- In the rear of a robot joint, this part anchors the wires that come up the middle, so that their twist never reaches the plugs on the board below.
- Datum: the joint's axis. Four M3 spacers carry the part on a 104 mm circle, at 45°, 135°, 225° and 315°.
- The bundle, 5 mm thick, rises on the axis, bends toward −x and is tied down 22 mm from the axis.
- An oval rubber grommet guards the passage. It fits 1.5 mm sheet and an opening 26 × 15 mm, which must include the axis.
- The board's plugs must stay reachable past the part.
- The cover around leaves a clear circle of 120 mm.
- Load: the pull of twisting wires. Closed, dry space.
- Needed: 2,000 a year.

A flat part with holes is laser work, and the grommet settles the sheet at 1.5 mm. I use 5052-H32, tumbled so that no burr meets a wire.

A full disc would hide the plugs. I keep a centre panel of 41 × 52 mm and run four arms, 8 mm wide, out to the spacers. That leaves 2.3 mm beside each 3.4 mm hole, and the open sides let fingers and pliers reach the board. The arms end 56 mm from the axis, inside the cover's 60.

The oval opening runs from x = −18.5 to +7.5, so the bundle rises on the axis and can lean over toward its tie. Two slots of 4 × 2 mm at x = −22, 11 mm apart, take the cable tie. The panel reaches to x = −27, which leaves 3 mm of metal behind them.

CAD program (CadQuery, mm):

```python
"""Large cable plate."""

from math import cos, radians, sin

import cadquery as cq

CLEAR = {2: 2.2, 2.5: 2.7, 3: 3.4, 4: 4.5, 5: 5.5, 6: 6.6, 8: 9}
CABLE_PLATE, GROMMET = 1.5, 0.5
POST_ANGLES = (45, 135, 225, 315)
post, tie = 52, 22


def polar(radius, angle):
    return radius * cos(radians(angle)), radius * sin(radians(angle))


part = (
    cq.Workplane("XY")
    .moveTo((14 - tie - 5) / 2, 0)
    .rect(14 + tie + 5, 2 * tie + 8)
    .extrude(CABLE_PLATE)
    .edges("|Z")
    .fillet(3)
)
for angle in POST_ANGLES[:2]:
    part = part.union(cq.Workplane("XY").slot2D(2 * post + 8, 8, angle).extrude(CABLE_PLATE))

cable_slot = (
    cq.Workplane("XY")
    .moveTo((11 - tie) / 2, 0)
    .slot2D(tie + 3 + 2 * GROMMET, 14 + 2 * GROMMET)
    .extrude(CABLE_PLATE)
)

# slots for the tie
tie_slots = (
    cq.Workplane("XY")
    .pushPoints([(-tie, -5.5), (-tie, 5.5)])
    .rect(4, 2)
    .extrude(CABLE_PLATE)
    .edges("|Z")
    .fillet(0.6)
)

post_holes = (
    cq.Workplane("XY")
    .pushPoints([polar(post, a) for a in POST_ANGLES])
    .circle(CLEAR[3] / 2)
    .extrude(CABLE_PLATE)
)

result = part.cut(cable_slot).cut(tie_slots).cut(post_holes)
```
